- Supports the middle of a walking robot's crank from two fixed leg screws.
- Datum: midway between the leg screws; y forward, z up, in mm.
- Leg screws: M4 at (±32.3, 0). Nuts 7 mm across flats clamp the part from both sides.
- Crank journal: 11.8 mm in diameter, aluminium, at (0, 6.63), turning at 60 rpm without oil.
- Crank discs turn on both sides. The nuts on their inner faces leave a slot 6.6 mm wide.
- Allow 25 N across the journal, from a hand pressing on the robot.
- The journal is pushed in from the robot's body side during assembly.
- 200 a year.

Three holes in one plane call for a flat piece. I use 3 mm acetal, laser-cut, which is bearing and bracket in one. It leaves about 1.8 mm on each side in the 6.6 mm slot.

The crank sits 6.6 mm above the line of the screws, so two 10 mm arms form a shallow inverted V. An 18 mm boss leaves 3 mm of wall around the bore. With 25 N at the middle, an arm sees about 310 N mm where it leaves the boss. Over a section modulus of 3 x 10² / 6 = 50 mm³ that is 6 MPa.

The bore is reamed to 12 mm, for 0.2 mm of running play, with a lead-in on the body side where the journal enters. The screw holes are 4.2 mm, so the bridge can settle on the journal before its nuts are tightened.

The part in OpenSCAD (millimetres):

```openscad
// Bridge, drawn flat from midway between the leg screws: x runs along the robot, y up, and z through the sheet toward the robot's body.

$fn = 96;

SHEET = 3;                          // extruded, and sold +-0.15
M4_HOLE = 4.2;
UNIT = 0.85;
HIP_Y = 38 * UNIT;
CRANK_Z = 7.8 * UNIT;
CRANK_AT = [0, CRANK_Z];
LEAD_IN = 0.3;
JOURNAL_HOLE = 12;
BRIDGE_W = 10;
BRIDGE_BOSS = 18;
eps = 0.01;

HIPS = [for (way = [-1, 1]) [way * HIP_Y, 0]];

// A round-ended strip from p to q.
module strip(p, q, width) {
    hull()
        for (end = [p, q])
            translate(end) circle(d = width);
}

module bridge() {
    difference() {
        linear_extrude(SHEET)
            difference() {
                union() {
                    for (hip = HIPS)
                        strip(hip, CRANK_AT, BRIDGE_W);
                    translate(CRANK_AT) circle(d = BRIDGE_BOSS);  // the crank's middle bearing
                }
                for (hip = HIPS)
                    translate(hip) circle(d = M4_HOLE);
            }

        // reamed, with a lead-in toward the robot's body
        translate(CRANK_AT) {
            translate([0, 0, -eps])
                cylinder(h = SHEET + 2 * eps, d = JOURNAL_HOLE);
            translate([0, 0, SHEET - LEAD_IN])
                cylinder(h = LEAD_IN + eps, r1 = JOURNAL_HOLE / 2, r2 = JOURNAL_HOLE / 2 + LEAD_IN + eps);
        }
    }
}

bridge();
```
